Along the top of a carousel's base runner, one 15 mm square place between two neighbouring pieces has to be filled, so that the piece behind can't creep forward, and in other models the same piece should take kit parts with 4.2 mm headed pegs, 2.6 mm tall. The runner's top is the datum: an undercut groove runs lengthwise in it (4.1 mm bore centred 2.2 mm down, 3 mm mouth), and a fixed lug passes overhead at 5.2 mm. Only sliding by hand loads it, up to an estimated 50 N, in dry surroundings, and the yearly need is 40,000.

A filler under a lug at 5.2 mm can be 5 mm thick, which leaves 0.2 mm of clearance. It covers the full 15 × 15 mm place, so its neighbours can't shift.

A headed peg underneath, 4.2 mm on a 2.8 mm neck, grips the runner's groove by 0.1 mm. For added parts a groove crosses the top. A fully round groove would reach 4.25 mm down and leave only 0.75 mm of plate, so it is cut flat at 2.9 mm: enough for a 2.6 mm peg, with 2.1 mm left below.

PA6 withstands repeated sliding, and the piece is injection moulded. Two pockets, 12 × 2.6 mm, rise from below on either side of the groove and stop 1.5 mm under the top. They even out the walls and leave the visible face closed. The groove and the peg both release when the mould opens along the groove, so only the pockets need a slide.

CAD program (FreeCAD, mm):

```python
"""Groove plate. 5 thick, with a groove across its top and a peg below."""

import math

import FreeCAD as App
import Part
from FreeCAD import Vector

GRID = 15
HALF = GRID / 2
EDGE = 0.3  # radius on outer edges
DRAFT = 0.5  # on deep walls, but not on grooves and pegs, which grip
WALL = 1.5
GROOVE_D = 4.1
GROOVE_SINK = 2.2  # face to the groove's centre
GROOVE_MOUTH = 3
FLAT_GROOVE_DEPTH = 2.9
GRIP = 0.1  # interference of a peg in a groove
PEG_D = GROOVE_D + GRIP
PEG_NECK = 2.8
PEG_HEIGHT = 2.6
LEAD_IN = 0.4
PLATE_T = 5
GROOVE_POCKET_W, GROOVE_POCKET_Y = 2.6, 4.7
Z = Vector(0, 0, 1)


def keyhole(head, neck, depth, x):
    """Section of a groove or a peg: a round head on a neck, cut flat at that depth."""
    r = head / 2
    neck_y = neck / 2
    neck_z = math.sqrt(r**2 - neck_y**2) - GROOVE_SINK
    flat_y = math.sqrt(r**2 - (depth - GROOVE_SINK) ** 2)
    top_left, top_right = Vector(x, -neck_y, 0), Vector(x, neck_y, 0)
    neck_left, neck_right = Vector(x, -neck_y, neck_z), Vector(x, neck_y, neck_z)
    flat_left, flat_right = Vector(x, -flat_y, -depth), Vector(x, flat_y, -depth)
    edges = [
        Part.LineSegment(top_left, top_right).toShape(),
        Part.LineSegment(top_right, neck_right).toShape(),
        Part.Arc(neck_right, Vector(x, r, -GROOVE_SINK), flat_right).toShape(),
        Part.LineSegment(flat_right, flat_left).toShape(),
        Part.Arc(flat_left, Vector(x, -r, -GROOVE_SINK), neck_left).toShape(),
        Part.LineSegment(neck_left, top_left).toShape(),
    ]
    return Part.Face(Part.Wire(edges))


def flat_groove():
    section = keyhole(GROOVE_D, GROOVE_MOUTH, FLAT_GROOVE_DEPTH, -HALF)
    return section.extrude(Vector(GRID, 0, 0))


def rail():
    section = keyhole(PEG_D, PEG_NECK, PEG_HEIGHT, -PEG_D)
    return section.extrude(Vector(2 * PEG_D, 0, 0))


def peg():
    """The square-headed peg, on z = 0 and pointing down; it enters a groove either way round."""
    a = (PEG_D + EDGE) / 2
    b = a - (LEAD_IN + EDGE)
    outline = [(a, -b), (a, b), (b, a), (-b, a), (-a, b), (-a, -b), (-b, -a), (b, -a), (a, -b)]
    corners = Part.Face(Part.makePolygon([Vector(x, y, 0) for x, y in outline]))
    along_x = rail()
    along_y = along_x.rotated(Vector(0, 0, 0), Z, 90)
    return along_x.common(along_y).common(corners.extrude(Vector(0, 0, -PEG_HEIGHT)))


def rounded_rectangle(length, width, radius, z):
    x, y = length / 2 - radius, width / 2 - radius
    arcs = [
        Part.makeCircle(radius, Vector(x, y, z), Z, 0, 90),
        Part.makeCircle(radius, Vector(-x, y, z), Z, 90, 180),
        Part.makeCircle(radius, Vector(-x, -y, z), Z, 180, 270),
        Part.makeCircle(radius, Vector(x, -y, z), Z, 270, 360),
    ]
    r = radius
    lines = [
        Part.makeLine(Vector(x, y + r, z), Vector(-x, y + r, z)),
        Part.makeLine(Vector(-x - r, y, z), Vector(-x - r, -y, z)),
        Part.makeLine(Vector(-x, -y - r, z), Vector(x, -y - r, z)),
        Part.makeLine(Vector(x + r, -y, z), Vector(x + r, y, z)),
    ]
    return Part.Wire([edge for pair in zip(arcs, lines) for edge in pair])


def groove_plate_pockets():
    length, height = GRID - 2 * WALL, PLATE_T - WALL
    inset = height * math.tan(math.radians(DRAFT))
    bottom = rounded_rectangle(length, GROOVE_POCKET_W, LEAD_IN, 0)
    top = rounded_rectangle(length - 2 * inset, GROOVE_POCKET_W - 2 * inset, LEAD_IN - inset, height)
    pocket = Part.makeLoft([bottom, top], True, True)
    return [pocket.translated(Vector(0, y, 0)) for y in (-GROOVE_POCKET_Y, GROOVE_POCKET_Y)]


part = Part.makeBox(GRID, GRID, PLATE_T, Vector(-HALF, -HALF, 0))
part = part.makeFillet(EDGE, part.Edges)
part = part.cut(flat_groove().translated(Vector(0, 0, PLATE_T)))
for pocket in groove_plate_pockets():
    part = part.cut(pocket)
part = part.fuse(peg())

result = part.removeSplitter()
Part.show(result)
```
